- Needed: the body of a sweeping roller, 1,500 a year.
- It carries four strips, each 3 mm thick and 210 mm long, evenly spaced: two rubber blades and two rows of bristles. They start 7 mm from the axis.
- The floor is 24 mm below the axis; the housing round the roller has a radius of 28 mm.
- Drive end: a spindle's 10 mm collar reaches 3 mm in, and its 7 mm nose 11 mm. A cross pin, 3 mm thick and 16 mm long, lies 7 mm inside the end. The roller must tilt by 10° on the collar, in the plane of the pin, and then pull off this end lengthwise.
- Other end: a 10.2 mm stub, 16 mm long, stays in for good.
- 1,000 rpm; 0.25 N·m rated, 0.6 N·m peak.
- Dust, grit and some damp.

Strips, stub and pin all enter from the ends, so one section can serve the whole length. I extrude it in 6063 and saw it to 210 mm. No slot needs milling, but the bore needs reaming. Extruded sizes scatter by about 0.2 mm either way on the bore and 0.15 mm on the slots. A bore extruded at 10.3 mm could come out at 10.1 mm and refuse the stub, and a 3.1 mm slot could come out at 2.95 mm and pinch its strip. So I order the bore at 10.0 mm and ream it to 10.3 mm for 20 mm at each end, then the drive end on to 10.6 mm, and I order the slots at 3.1 mm with a tolerance of +0.3 mm and no minus.

The outside is 24 mm. Four open slots, 3.1 mm wide with their floor 7 mm from the axis, hold the strips over about 5 mm of depth, with room for glue. The free part of each strip can then bend between the core and the floor.

The bore is drawn at 10.3 mm throughout, though between the reamed ends it stays at 10.0 mm. It takes the stub with a glue gap. For the collar it is too tight as drawn: 0.3 mm of play over 3 mm of length lets the roller tilt by only about 6°, not 10°. That takes 10 + 3 × sin 10° = 10.5 mm, so the drive end must be opened to 10.6 mm. Two keyways, 3.4 mm wide and 18 mm across their ends, accept the pin, but they too are short for the tilt: at 10° the pin reaches 8 × cos 10° + 7 × sin 10° = 9.1 mm from the bore's axis, and they end at 9 mm. They must become 19 mm across, which still leaves over 2 mm of wall outside them. I turn them 45° from the slots, because in line with them they would cut through the slot floors. The thinnest wall, between bore and slot, is then 1.85 mm, or 1.7 mm where the drive end is opened to 10.6 mm.

At peak torque each end of the pin presses with about 45 N, which the keyway's flank carries easily.

The model, in build123d:

```python
"""Brush core."""

from build123d import *

BRUSH_L = 210
CORE_D = 24
CORE_BORE = 10.3
DRIVE_PIN = (3, 16)
CUT = Mode.SUBTRACT
STRIP_W, STRIP_ROOT = 3, 7


def brush_core_section():
    """Four slots for the strips; a bore with two keyways for the spindle and its cross pin."""
    with BuildSketch() as section:
        Circle(CORE_D / 2)
        with PolarLocations(STRIP_ROOT + 4, 4):
            RectangleRounded(8, STRIP_W + 0.1, 0.4, mode=CUT)
        Circle(CORE_BORE / 2, mode=CUT)
        RectangleRounded(DRIVE_PIN[1] + 2, DRIVE_PIN[0] + 0.4, 0.6, rotation=45, mode=CUT)
    return section.sketch


with BuildPart() as core:
    extrude(brush_core_section(), BRUSH_L / 2, both=True)

result = core.part
```
